An infrared lamp looks sideways out of a drone's hub, and its light must not leak up or back to a receiver 9.75 mm above its axis. The lamp has a 3 mm lens body, a 3.8 mm flange 1 mm thick and a length of 5.15 mm; it lies in a 5.9 mm wide slot with a round bottom, open at the top 8 mm above the axis, closed behind by a wall and about 9 mm long. Its two legs, 0.5 mm square and 2.54 mm apart, turn up 0.6 mm from that wall into a board tab whose underside is 4.7 mm above the axis and whose end is 1.85 mm from the wall. Design the part that shields the lamp and holds it at its height, 400,000 a year.

The part has to grip, shade and locate, so I use a black elastomer, TPE, injection moulded as a 9 mm long sleeve. Its 2.8 mm bore stretches over the 3 mm lamp and needs no glue. The flange sits in a wider pocket behind.

The lens ends 1.45 mm inside the mouth, which forms a hood against stray light. Outside, the sleeve is 5.4 mm across at the mouth and lies freely in the 5.9 mm slot.

At the rear a foot rises 4.7 mm to the underside of the board's tab and sets the lamp's height. A 0.8 mm lip goes on up in front of the tab's end to the top of the slot and shades the way to the receiver. A groove 3.3 mm wide clears both legs. The bore is open at both ends, so two core pins form it.

The part in build123d (millimetres):

```python
"""Light sleeve. Along Z, the lamp's axis, from its rear end, 0.15 in front of the slot's rear wall; the foot points up, to +Y."""

from math import radians, tan
from build123d import *

DRAFT = 1
RIB_DRAFT = 0.6
DECK_Z = 17.8
CELL_PLAY = 0.5
LEAD_IN = 0.3
BOARD_Z = 14.5
TAB_Y = 17.2
CELL_L = 25
GUARD_L = 2
BAY_Y = (CELL_L + GUARD_L) / 2 + CELL_PLAY
SENSOR_Z = 9.8
BAFFLE_T = 1.35  # thickness of the wall that closes the slot behind
PORT_Y = BAY_Y + BAFFLE_T
SLEEVE_D, SLEEVE_MOUTH_Y = 5.4, 24.5
SLEEVE_Y = PORT_Y + 0.15  # rear end
SLEEVE_L = SLEEVE_MOUTH_Y - SLEEVE_Y
SLEEVE_GRIP = 0.2  # stretched over the lamp
FOOT_H, FOOT_L, LIP_T = BOARD_Z - SENSOR_Z, TAB_Y + 0.05 - SLEEVE_Y, 0.8  # the sleeve's foot bears on the underside of the board's tab, and its lip on the tab's end
LED_D, LED_FLANGE_D, LED_FLANGE_T, LED_L = 3, 3.8, 1, 5.15  # T-1 package
LED_IN = 2.4  # flange from the sleeve's rear end
LED_PITCH = 2.54
LED_LEG = 0.5
SIDE_LEG_Y = SLEEVE_Y + 0.45


def lean(height, angle=DRAFT):
    return height * tan(radians(angle))


def turned(*points):
    """A solid of revolution about Z through (radius, height) points."""
    with BuildPart() as solid:
        with BuildSketch(Plane.XZ):
            Polygon(*points, align=None)
        revolve(axis=Axis.Z)
    return solid.part


def drafted(d, z, to, angle=DRAFT, x=0):
    """A round boss or core pin, d across at z, that widens toward the height "to"."""
    return Pos(x, 0) * turned((0, z), (d / 2, z), (d / 2 + lean(abs(to - z), angle), to), (0, to))


r, bore_r, shoulder = SLEEVE_D / 2, (LED_D - SLEEVE_GRIP) / 2, LED_IN + LED_FLANGE_T
with BuildPart() as sleeve:
    add(drafted(SLEEVE_D, SLEEVE_L, 0, RIB_DRAFT))
    fillet(sleeve.edges().sort_by(Axis.Z)[-1], 0.3)
    with BuildSketch(Plane.YZ):
        Polygon((0, 0), (FOOT_H, 0), (FOOT_H, FOOT_L), (DECK_Z - SENSOR_Z, FOOT_L), (DECK_Z - SENSOR_Z, FOOT_L + LIP_T), (0, FOOT_L + LIP_T), align=None)
    extrude(amount=r - 0.1, both=True)
    add(turned((0, 0), (LED_FLANGE_D / 2 + 0.15, 0), (LED_FLANGE_D / 2 + 0.05, shoulder), (LED_D / 2 + 0.15, shoulder), (bore_r, shoulder + LEAD_IN),
               (bore_r, LED_IN + LED_L - LED_D / 2), (r - 0.8, SLEEVE_L), (0, SLEEVE_L)), mode=Mode.SUBTRACT)
    Box(LED_PITCH + LED_LEG + 0.3, FOOT_H, 2 * (SIDE_LEG_Y - SLEEVE_Y), align=(Align.CENTER, Align.MIN, Align.MIN), mode=Mode.SUBTRACT)  # groove for the legs

result = sleeve.part
```
